Over the belt of a chocolate enrober hangs a wire bow that keeps sweets from lifting off. The bow sits on a cross rod, and the rod is held at one end only, by the part wanted here.
- Base: the top edge of a stainless side plate 6 mm thick.
- Rod: 10 mm across, its axis level and 104 mm above that edge. Its end face meets the part in the plane of the plate's inner face.
- A hand lever with an M6 stud and an 18 mm hub works from the operator's side. Its stud screws into the rod's end. Loosened, it lets the rod turn; tightened, it holds the rod at any angle.
- Load: rod and bow weigh 0.3 kg, centred 170 mm from the inner face.
- It is splashed with chocolate and washed with the belt frame.
- Make 40 a year.

A flat upright does this job. It is laser cut from 6 mm stainless 304, the same thickness as the side plate, and welded to the plate's top edge. Both faces then run on flush, with no ledge for chocolate, and the rod's end meets the inner face where it should.

The 6.6 mm hole lets the M6 stud through, 104 mm above the weld. Tightening the lever pinches the post between the lever's hub and the rod's end, so friction holds the bow at any angle.

The post is 22 mm wide, which gives the 18 mm hub 2 mm to spare on each side. It ends 11 mm above the hole's centre, with its upper corners rounded to 3 mm.

The overhung rod bends the post across its thickness: 3 N × 173 mm over (22 − 6.6) × 6² / 6 = 92 mm³ at the hole is about 6 MPa. Strength therefore doesn't set the thickness; the flush joint does.

The part in build123d (millimetres):

```python
"""Bow post. The origin is the hole's centre in the plane of the side plate's inner face; y points up, z toward the operator, and the welded foot lies at y = -104."""

from build123d import *

CLEAR = {3: 3.4, 4: 4.5, 5: 5.5, 6: 6.6, 8: 9, 10: 11}
PLATE_T = 6
FRAME_TOP = 925
BOW_AT = (436, 1029)
CUT = Mode.SUBTRACT
WAYS = {"+x": (1, 0, 0), "-x": (-1, 0, 0), "+y": (0, 1, 0), "-y": (0, -1, 0), "+z": (0, 0, 1), "-z": (0, 0, -1)}


def facing(x, y, z, way="+z"):
    """A plane that looks along way; an upright one has its y upward."""
    return Plane((x, y, z), x_dir={"+x": (0, 1, 0), "-x": (0, -1, 0), "+y": (-1, 0, 0)}.get(way, (1, 0, 0)), z_dir=WAYS[way])


def at(x, y, z, way="+z", spin=0):
    """The place of a piece whose z axis points along way."""
    return facing(x, y, z, way).location * Rot(0, 0, spin)


def spot_on(axis, along, a, b):
    """A point so far along an axis; a and b are its other two coordinates, in the order x, y, z."""
    return {"x": [along, a, b], "y": [a, along, b], "z": [a, b, along]}[axis]


def rod(d, start, end, spots=((0, 0),), axis="z", mode=Mode.ADD):
    with Locations(*[at(*spot_on(axis, (start + end) / 2, *p), "+" + axis) for p in spots]):
        Cylinder(d / 2, abs(end - start), mode=mode)


def bore(d, start, end, spots=((0, 0),), axis="z"):
    rod(d, start, end, spots, axis, CUT)


def outline(plane, points):
    """A sketch through points; a third number rounds that corner."""
    flat = [p[:2] for p in points]
    turning = sum(a[0] * b[1] - a[1] * b[0] for a, b in zip(flat, flat[1:] + flat[:1]))
    with BuildSketch(plane) as sketch:
        Polygon(*(flat if turning > 0 else flat[::-1]), align=None)
        for a, b, r in (p for p in points if len(p) == 3):
            fillet(sketch.vertices().sort_by_distance((a, b, 0))[0], r)
    return sketch.sketch


with BuildPart() as post:
    extrude(outline(Plane.XY, [(-11, FRAME_TOP - BOW_AT[1]), (11, FRAME_TOP - BOW_AT[1]), (11, 11, 3), (-11, 11, 3)]), PLATE_T)
    bore(CLEAR[6], 0, PLATE_T)

result = post.part
```
